- Holds back dirt in a pool cleaner while the water rises through it to the pump.
- It lies under the flat roof of a plastic tray. The flat measures 241 x 185 mm, and its centre is the datum.
- The roof has eight windows between 6 mm bars. Together they reach 115 mm along and 86 mm across from the centre.
- A round dish, 73.3 mm across at this level, passes down through the middle. It is ringed by solid roof out to 88 mm across.
- Two air vents of 3.7 mm, 88 mm each side of the centre along the length, must stay open. Solid roof surrounds them to 11.5 mm across.
- Flow is 71 L/min; suction reaches 2 kPa when dirty.
- Must stop grit of 0.2 mm. Rinsed with a hose.

Grit of 0.2 mm calls for openings just below that, so I take woven polyester of 180 µm, 0.3 mm thick. The windows leave roughly 300 cm², and 71 L/min passes them at only 4 cm/s.

Suction pulls the mesh up against the bars, so it needs no frame of its own. It is bonded to the roof. A sheet of 240 x 184 mm with 8 mm corners covers nearly the whole flat and leaves 5 to 6 mm of bonding land beyond the windows.

The middle hole is 75 mm, which clears the dish by almost 1 mm and keeps a 6.5 mm land round it. Two 4.5 mm holes leave the air vents open.

The piece is flat, so one steel-rule die cuts outline and holes together. Heating the die melts the cut edges, and the weave does not fray under the hose.

The model, in OpenSCAD:

```openscad
// Filter mesh. Woven polyester, 180 micron.

$fn = 192;

MESH_T = 0.3;
MESH_X = 120;
MESH_Y = 92;
FILTER_DISH_D = 71;
CHIMNEY_X = 88;
CHIMNEY_D = 3.5;
CHIMNEYS = [for (x = [-CHIMNEY_X, CHIMNEY_X]) [x, 0]];
FILTER_MESH = [2 * MESH_X, 2 * MESH_Y, 8];  // x, y, corner radius
MESH_HOLES = [
    [FILTER_DISH_D + 4, 0, 0],
    for (c = CHIMNEYS) [CHIMNEY_D + 1, c[0], c[1]]
];  // d, x, y

module rectangle_rounded(x, y, r) {
    offset(r = r)
        square([x - 2 * r, y - 2 * r], center = true);
}

module mesh() {
    linear_extrude(height = MESH_T)
        difference() {
            rectangle_rounded(FILTER_MESH[0], FILTER_MESH[1], FILTER_MESH[2]);
            for (h = MESH_HOLES)
                translate([h[1], h[2]])
                    circle(d = h[0]);
        }
}

mesh();
```
